On the back of a sweating robot finger, each water chamber ends in a soft roof, 14.6 × 6.8 mm, of 35 Shore A addition-cure silicone that is moulded onto this cap. A filter plug, 2 mm across and 2 mm long, is pushed in from outside at the roof's middle and ends 0.5 mm above the seam; water at up to 60 kPa pushes it outward with 0.2 N. The cap must keep the plug in, stay on while the roof swells, and spread the water that seeps out so that it evaporates. The next cap's centre is about 8.3 mm away along the finger at rest. It works at 5 to 70 °C, and 125 are used a year.

Holding the plug calls for a stiffer rubber than the roof's, and staying on calls for the same chemistry. The cap is therefore 60 Shore A addition-cure silicone, which cross-links with the body, with a wetting agent so that water spreads on it. It is pressed in a two-part mould.

It is 1.5 mm thick. The pore is 1.3 mm, which stretches to pass the 2 mm plug and closes again in front of it. A flared mouth, 2.3 mm wide, leads the plug in and opens into three of the 13 surface grooves. These are 0.5 mm deep at about 1 mm pitch and carry the water along the finger, across the cap's short side.

Two dovetail sockets, widening from 2.5 to 3.5 mm, let the roof's silicone flow in and key the cap mechanically. They are 0.5 mm deep, which leaves 0.5 mm of rubber under the grooves.

The model, in build123d:

```python
"""Finger cap. Its ridges lie in x = 0."""

import math
from build123d import *

CAP_T = 1.5
CHAMBER_L, CHAMBER_W = 6.8, 14.6  # between the ribs' valleys
RIB_PITCH, GROOVE_DEEP, GROOVE_W = 1, 0.5, 0.8  # the caps' texture, which spreads the sweat
RIB_DEEP = 0.12
RIBS_ACROSS = math.floor(CHAMBER_W / RIB_PITCH)
RIB_STEP = CHAMBER_W / RIBS_ACROSS
PORE_D, PORE_LEAD = 1.3, 0.5
KEY_D, KEY_HEAD, KEY_H, KEY_Y = 2.5, 3.5, 0.5, 4  # two dovetail studs on the roof key each cap
PORE_AT = Pos(CAP_T, 0, 0) * Rot(0, 90, 0)  # in the cap's frame: where the pore enters the roof, with z inward
HIGH = (Align.CENTER, Align.CENTER, Align.MAX)


def front(x):
    """A sketch plane parallel to the cap's ridged face: y runs across the finger, z along it."""
    return Plane.YZ.offset(x)


def pleated_outline():
    """A chamber seen from its back: ribbed all round."""
    ribs = round(CHAMBER_L / RIB_PITCH)
    end = [(-CHAMBER_W / 2 + k * RIB_STEP / 2, -CHAMBER_L / 2 - RIB_DEEP * (k % 2)) for k in range(2 * RIBS_ACROSS)]
    flank = [(CHAMBER_W / 2 + RIB_DEEP * (k % 2), CHAMBER_L * (k / ribs - 1) / 2) for k in range(2 * ribs)]
    with BuildSketch() as outline:
        Polygon(*end, *flank, *((-u, -v) for u, v in end + flank), align=None)
    return outline.sketch


def groove(deep):
    """A V groove in a face at x = 0, whose material lies toward +x."""
    with BuildSketch() as vee:
        Polygon((deep, 0), (0, GROOVE_W / 2), (0, -GROOVE_W / 2), align=None)
    return vee.sketch


def cap_keys():
    """The studs on a chamber's roof, in the cap's frame."""
    with BuildPart() as keys:
        with Locations(PORE_AT):
            with Locations((0, -KEY_Y), (0, KEY_Y)):
                Cone(KEY_HEAD / 2, KEY_D / 2, KEY_H, align=HIGH)
    return keys.part


with BuildPart() as cap:
    with BuildSketch(front(0)):
        add(pleated_outline())
    extrude(amount=CAP_T)
    with BuildSketch():
        with GridLocations(0, RIB_STEP, 1, RIBS_ACROSS - 1):
            add(groove(GROOVE_DEEP))
    extrude(amount=CHAMBER_L, both=True, mode=Mode.SUBTRACT)
    add(cap_keys(), mode=Mode.SUBTRACT)
    # The pore; its flared mouth leads the plug in, and the sweat into the grooves
    with Locations(Rot(0, -90, 0)):
        CounterSinkHole(PORE_D / 2, PORE_D / 2 + PORE_LEAD, CAP_T, 90)

result = cap.part
```
